- Job: lowest plate of a restaurant robot; joins casters, drive units and body.
- Datum: middle of the drive axle, y rearward. Top face 30 mm above the floor.
- Skirt hem rests on top, spanning x ±254, y −221 to 267, corners rounded. M6 at (±208, −150), (±237, −14), (±205, 162).
- M6 pillars on top: (±140, −127), (±88, −186), (±132, 134), (±88, 220), (±65, −85), (±110, 54).
- Casters sweep 87 mm circles at (±150, −190), (±150, 220).
- Drive units enter from below: |x| 172 to 218, y ±99; |x| 45 to 172, y ±40. M5 at |x| 177 and 215, y ±112.
- Tape sensors, 92 wide, pass through at |y| 127 to 151; M5 at (±25, ±115).
- Tag reader, 70 x 44, at (0, 224): no closed metal ring round it. M5 at (±68, 224).
- Load: 330 N and 55 N m from the body.
- 300 a year.

Nearly everything here is a hole position, so a flat plate, cut in one pass and then tapped, does the job without tooling. I take 6 mm aluminium 6061-T6. It gives the M5 screws 6 mm of thread, so units can be removed from below without loose nuts, and weighs about a third of steel at that thickness.

The outline stays within x ±249 and y −212 to 258, inside the hem. The caster wells are 92 mm wide, 2.5 mm clear of the sweep, and run out to the edge. The tag reader's notch, 112 mm wide, also opens to the rear edge, which breaks the metal ring round its coil.

Each drive unit gets two overlapping windows, 54 x 206 for the wheel and 140 x 88 for the motor, with at least 3 mm round it. The tape sensors pass through windows of 96 x 28. Pillar and hem holes are 6.6 mm, for M6 with some play.

The part in FreeCAD (millimetres):

```python
"""Base plate. The origin lies on its underside, 24 above the floor and straight below the middle of the drive axle; z points up."""

import math
import FreeCAD as App
import Part
from FreeCAD import Vector

HEM_SCREWS = [(s * x, y, s * turn) for s in (1, -1) for x, y, turn in ((208, -150, 42), (237, -14, 90), (205, 162, -55))]
PLATE_T = 6
BASE_OUTLINE, BASE_R = [(150, -212), (226, -172), (249, -90), (249, 100), (208, 202), (140, 258)], 80  # one half; it stays inside the hem
CASTER_X, FRONT_CASTER_Y, REAR_CASTER_Y = 150, -190, 220
CASTER_WELL = 92
FRONT_PILLARS = [(-140, -127), (-88, -186), (88, -186), (140, -127)]  # under the caster deck
REAR_PILLARS = [(-132, 134), (-88, 220), (88, 220), (132, 134)]  # under the battery deck
LOWER_PILLARS = [(-65, -85), (65, -85), (-110, 54), (110, 54)]
TAPE_SENSOR = (92, 18, 34)
TAPE_SENSOR_Y = 142
TAPE_SCREW_PITCH = 50
TAPE_FOOT_SCREW = 18
TAPE_WINDOW, TAPE_WINDOW_Y = (96, 28), 140  # a sensor comes out from below with its bracket
TAG_READER_Y = 224
TAG_NOTCH = (112, 88)
TAG_CARRIER_SCREW_X = 68
DRIVE_PLATE_X = 196
DRIVE_PLATE_SCREWS = (38, 224)
DRIVE_WELL, DRIVE_WELL_X, MOTOR_WELL, MOTOR_WELL_X = (54, 206), 194, (140, 88), 110  # the unit's way through the base plate
CLEAR = {3: 3.4, 4: 4.5, 5: 5.5, 6: 6.6, 8: 9}  # clearance holes of ISO 273


def both_halves(half):
    """A symmetric outline from its half at +x."""
    return [*half, *((-x, y) for x, y in reversed(half))]


def grid(width, height, x=0, y=0):
    return [(x + i * width / 2, y + j * height / 2) for j in (-1, 1) for i in (-1, 1)]


CASTERS = [(s * CASTER_X, y) for y in (FRONT_CASTER_Y, REAR_CASTER_Y) for s in (1, -1)]


def rounded_outline(points, radius):
    corners = [Vector(x, y, 0) for x, y in points]
    arcs = []
    for i, corner in enumerate(corners):
        before = (corners[i - 1] - corner).normalize()
        after = (corners[(i + 1) % len(corners)] - corner).normalize()
        half_angle = before.getAngle(after) / 2
        reach = radius / math.tan(half_angle)
        middle = corner + (before + after).normalize() * (radius / math.sin(half_angle) - radius)
        arcs.append((corner + before * reach, middle, corner + after * reach))
    edges = []
    for i, arc in enumerate(arcs):
        edges.append(Part.LineSegment(arcs[i - 1][2], arc[0]).toShape())
        edges.append(Part.Arc(*arc).toShape())
    return Part.Wire(edges)


def turned(points):
    return [(-x, -y) for x, y in points]


LOW_PILLARS = FRONT_PILLARS + REAR_PILLARS
DRIVE_SCREWS = grid(*DRIVE_PLATE_SCREWS, x=DRIVE_PLATE_X)
TAPE_BRACKET_Y = TAPE_SENSOR_Y - TAPE_SENSOR[1] / 2
TAPE_FOOT_SCREWS = grid(TAPE_SCREW_PITCH, 2 * (TAPE_BRACKET_Y - TAPE_FOOT_SCREW))
CARRIER_SCREWS = [(s * TAG_CARRIER_SCREW_X, 0) for s in (-1, 1)]
TAPPED = {
    "base plate": {5: DRIVE_SCREWS + turned(DRIVE_SCREWS) + TAPE_FOOT_SCREWS + [(x, TAG_READER_Y) for x, _ in CARRIER_SCREWS]},
}


def slab(wire):
    return Part.Face(wire).extrude(Vector(0, 0, PLATE_T))


def rounded_window(size, radius, x, y):
    a, b, c, d = grid(*size, x, y)
    return slab(rounded_outline([a, b, d, c], radius))


def caster_well(x, y):
    """Round towards the middle of the plate, straight out over its edge."""
    r = CASTER_WELL / 2
    out = math.copysign(1, y)
    left, right = Vector(x - r, y, 0), Vector(x + r, y, 0)
    far = Vector(0, out * CASTER_WELL, 0)
    return slab(Part.Wire([
        Part.Arc(left, Vector(x, y - out * r, 0), right).toShape(),
        Part.LineSegment(right, right + far).toShape(),
        Part.LineSegment(right + far, left + far).toShape(),
        Part.LineSegment(left + far, left).toShape(),
    ]))


def holes(places, diameter):
    return [Part.makeCylinder(diameter / 2, PLATE_T, Vector(x, y, 0)) for x, y in places]


rim = rounded_outline(both_halves(BASE_OUTLINE), BASE_R)
plate = slab(rim)

# the wells and the notch open to the edge
for x, y in CASTERS:
    plate = plate.cut(caster_well(x, y))
plate = plate.cut(rounded_window(TAG_NOTCH, 4, 0, TAG_READER_Y))
upright = [e for e in plate.Edges if e.BoundBox.ZLength > PLATE_T / 2]
on_rim = [e for e in upright if rim.distToShape(e)[0] < 0.01]
plate = plate.makeFillet(3, [e for e in on_rim if min(old.distToShape(e)[0] for old in rim.Vertexes) > 0.01])

for size, x in ((DRIVE_WELL, DRIVE_WELL_X), (MOTOR_WELL, MOTOR_WELL_X)):
    for s in (1, -1):
        plate = plate.cut(rounded_window(size, 4, s * x, 0))
for y in (TAPE_WINDOW_Y, -TAPE_WINDOW_Y):
    plate = plate.cut(rounded_window(TAPE_WINDOW, 3, 0, y))
plate = plate.cut(holes([at[:2] for at in HEM_SCREWS] + LOW_PILLARS + LOWER_PILLARS, CLEAR[6]))
plate = plate.cut(holes(TAPPED["base plate"][5], 5))

result = plate.removeSplitter()
Part.show(result)
```
